Please design the housing for the controls on the side of a mobile fogger. It holds a touch panel and an emergency stop side by side, facing a standing user, and keeps peroxide mist out. 200 a year.

Datum: middle of the side cover, x toward the rear, y up from the floor, z out from the gasket it sits on. Thread-forming 3 × 16 screws come from behind at (±112, 404) and (±112, 492), through 6 mm of cover and gasket. An air intake ends at y 395 below; the cover ends at y 516. With the stop button fitted, nothing may stand out more than 100 mm. The lead arrives at (60, 406).

Touch panel: glass 121 × 76, body 142 × 90 × 14 behind it, M3 threads at 132 × 80, rear mounted on a 2 mm gasket. Stop button: 22.3 mm hole, panel up to 5 mm, 40 mm head that rises 39 mm off the panel and is rounded to 9.5 mm at its front edge, 29 mm nut, 47 mm deep behind the panel.

A sloping desk suits a standing user and also gives length. Its face looks 40° upward, and between 8 and 76 mm out it measures 68 / cos 50° = 106 mm, enough for the panel's 90 mm body. The stop button then reaches 84 mm out, inside the 100 allowed.

Screen and button centres are 93 mm apart. That leaves 7.5 mm between the button's nut and the panel's body, and 12.5 mm between its head and the glass.

It is printed in resin and painted. A mould for 200 a year would need slides for the desk's openings. Printing lying on the rim keeps the sealing face flat.

Walls are 3 mm, with a 6 mm rim for the gasket. Four bosses, 8 mm across, have 2.4 mm pilots 11.5 mm deep, since the screws reach 10 mm in. Outer edges are rounded to 4 mm. One front corner is bevelled by 42 × 36 mm.

CAD program (build123d, mm):

```python
"""Console."""

import math
from build123d import *

WALL = 3
CONSOLE_W = 236
CONSOLE_Z = (396, 503)
CONSOLE_OUT = 76
CONSOLE_EDGE = 4
CONSOLE_RIM = 6
CONSOLE_BEVEL = (42, 36)
CONSOLE_ROWS = (223, 387, 404, 492)
CONSOLE_BOSS = (8, 14)
CONSOLE_PILOT = (2.4, 11.5)
DESK_SLOPE, DESK_LEDGE = 50, 8  # a standing user sees the desk 26 degrees off its normal
SCREEN_W = 121
SCREEN_H = 76
SCREEN_HOLES = (132, 80)
SCREEN_AT = (-2, -3)
STOP_AT = (91, -5)
CLEAR_M3 = 3.4
STOP_HOLE = 22.3
CORNERS = [(-1, -1), (1, -1), (-1, 1), (1, 1)]
SIDES = (-1, 1)
LOW = (Align.CENTER, Align.CENTER, Align.MIN)


def tan(degrees):
    return math.tan(math.radians(degrees))


def grid(across, along, centre=(0, 0)):
    """The four corners of a hole pattern."""
    return [(centre[0] + sx * across / 2, centre[1] + sy * along / 2) for sx, sy in CORNERS]


CONSOLE_POINTS = [(s * (CONSOLE_W / 2 - CONSOLE_RIM), z) for s in SIDES for z in CONSOLE_ROWS]
DESK_RISE = (CONSOLE_OUT - DESK_LEDGE) * tan(DESK_SLOPE)
DESK = Pos(0, CONSOLE_Z[1] - DESK_RISE / 2, (CONSOLE_OUT + DESK_LEDGE) / 2) * Rot(DESK_SLOPE - 90, 0, 0)


def housing_body(side, inset, bevel=None):
    """The console as a solid, from its outline seen from the side: its outside, or with an inset the room inside it."""
    with BuildPart() as body:
        with BuildSketch(Plane.ZY):
            Polygon((-2 * WALL, side[0][1]), *side, (-2 * WALL, side[-1][1]), align=None)
            offset(amount=-inset, kind=Kind.INTERSECTION)
        extrude(amount=CONSOLE_W / 2 - inset, both=True)
        if bevel:
            split(bisect_by=bevel.offset(-inset), keep=Keep.BOTTOM)
        if not inset:
            fillet([edge for edge in body.edges() if edge.bounding_box().max.Z > 0], CONSOLE_EDGE)
        split(bisect_by=Plane.XY, keep=Keep.TOP)
    return body.part


def housing_points(low, high):
    return [(x, z) for x, z in CONSOLE_POINTS if low < z < high]


def housing_rim(*spans):
    """The console's back: the rim for the gasket, with the rounds of the screw bosses."""
    bottom, top = spans[0][0], spans[-1][1]
    with BuildSketch() as rim:
        with Locations((0, (bottom + top) / 2)):
            RectangleRounded(CONSOLE_W, top - bottom, CONSOLE_EDGE)
        for low, high in spans:
            with Locations((0, (low + high) / 2)):
                Rectangle(CONSOLE_W - 2 * CONSOLE_RIM, high - low - 2 * CONSOLE_RIM, mode=Mode.SUBTRACT)
        with Locations(*housing_points(bottom, top)):
            Circle(CONSOLE_BOSS[0] / 2)
    return rim.sketch


def housing(side, bevel=None):
    span, outside = (side[0][1], side[-1][1]), housing_body(side, 0, bevel)
    with BuildPart() as shell:
        add(outside)
        add(housing_body(side, WALL, bevel), mode=Mode.SUBTRACT)
        extrude(housing_rim(span), WALL)
        with Locations(*housing_points(*span)):
            Cylinder(CONSOLE_BOSS[0] / 2, CONSOLE_BOSS[1], align=LOW)
            Cylinder(CONSOLE_PILOT[0] / 2, CONSOLE_PILOT[1], align=LOW, mode=Mode.SUBTRACT)
        add(outside, mode=Mode.INTERSECT)
    return shell.part


(low, high), (across, deep) = CONSOLE_Z, CONSOLE_BEVEL
with BuildPart() as console:
    add(housing([(CONSOLE_OUT, low), (CONSOLE_OUT, high - DESK_RISE), (DESK_LEDGE, high)], Plane((across - CONSOLE_W / 2, 0, CONSOLE_OUT), z_dir=(-deep, 0, across))))
    with BuildSketch(Plane(DESK)):
        with Locations(SCREEN_AT):
            RectangleRounded(SCREEN_W + 1, SCREEN_H + 1, 2.5)
        with Locations(*grid(*SCREEN_HOLES, SCREEN_AT)):
            Circle(CLEAR_M3 / 2)
        with Locations(STOP_AT):
            Circle(STOP_HOLE / 2)
    extrude(amount=-WALL, mode=Mode.SUBTRACT)

result = console.part
```
